Design the seat that a robot's welding gun body bolts onto. It lies on a welded shelf, and its top face must end up true to the frame's pivot axis, although welding pulls the shelf out of flat.

Positions are from the centre of the gun's bore, x forward:
- Gun body: 40 mm locating bore; eight M6 screws on a 54 mm circle, the first on the x axis; two 8 mm dowels at x = 84, y = 16 and -16.
- Shelf below: 8 mm thick, from x = -44 to 95 and 79 mm to each side. The screws and dowels pass through it too.
- Load: the 25 kg gun at up to 3 g, and 3.3 kN along the bore if an electrode sticks.
- Surroundings: spatter and some water.
- Quantity: 200 a year.

Facing the whole shelf true would thin it unevenly. A raised pad limits the cut to the area that the gun touches. It is laser cut from 5 mm S235, welded on, then faced to 4 mm. Shelf and pad together are then 12 mm thick under the gun.

The outline follows the holes. A 40 mm radius round the bore leaves 9.7 mm outside the screw holes, and an 80 mm wide tongue runs forward to x = 95 to take the dowels, with 7 mm beyond them.

Bore, screw holes and dowel holes are finished after welding, through pad and shelf in one set-up, so they stay true to the pivot. The screw holes are 6.6 mm, since the bore and dowels do the locating. The 3.3 kN case is about 410 N a screw. A 0.5 mm chamfer leads the gun's spigot into the bore.

The model, in FreeCAD:

```python
"""Shelf pad."""

import math

import FreeCAD as App
import Part
from FreeCAD import Vector

SHELF_FRONT = -57  # this and SEAT_X are measured from the pivot axis; the pad itself is drawn from the bore's centre
SEAT_X, SEAT_R, SEAT_T = -152, 40, 4  # the gun body's seat
SEAT_BORE, SEAT_PCD, SEAT_HOLE, SEAT_HOLES = 40, 54, 6.6, 8
SEAT_DOWELS, SEAT_DOWEL = [(84, 16), (84, -16)], 8  # from the bore
LEAD_IN = 0.5


def seat_holes():
    """Bore, bolt circle and dowel holes of the gun body, through the pad and the shelf."""
    holes = [Part.makeCylinder(SEAT_BORE / 2, SEAT_T)]
    for i in range(SEAT_HOLES):
        a = 2 * math.pi * i / SEAT_HOLES
        centre = Vector(SEAT_PCD / 2 * math.cos(a), SEAT_PCD / 2 * math.sin(a), 0)
        holes.append(Part.makeCylinder(SEAT_HOLE / 2, SEAT_T, centre))
    for x, y in SEAT_DOWELS:
        holes.append(Part.makeCylinder(SEAT_DOWEL / 2, SEAT_T, Vector(x, y, 0)))
    return holes


holes = seat_holes()
length = SHELF_FRONT - SEAT_X
p1 = Vector(0, SEAT_R, 0)
p2 = Vector(0, -SEAT_R, 0)
p3 = Vector(length, -SEAT_R, 0)
p4 = Vector(length, SEAT_R, 0)
outline = Part.Wire([
    Part.Arc(p1, Vector(-SEAT_R, 0, 0), p2).toShape(),
    Part.LineSegment(p2, p3).toShape(),
    Part.LineSegment(p3, p4).toShape(),
    Part.LineSegment(p4, p1).toShape(),
])
pad = Part.Face(outline).extrude(Vector(0, 0, SEAT_T))
for hole in holes:
    pad = pad.cut(hole)

bore_rim = [
    e for e in pad.Edges
    if isinstance(e.Curve, Part.Circle)
    and abs(e.Curve.Radius - SEAT_BORE / 2) < 1e-6
    and e.CenterOfMass.z > SEAT_T / 2
]
pad = pad.makeChamfer(LEAD_IN, bore_rim)

result = pad
Part.show(result)
```
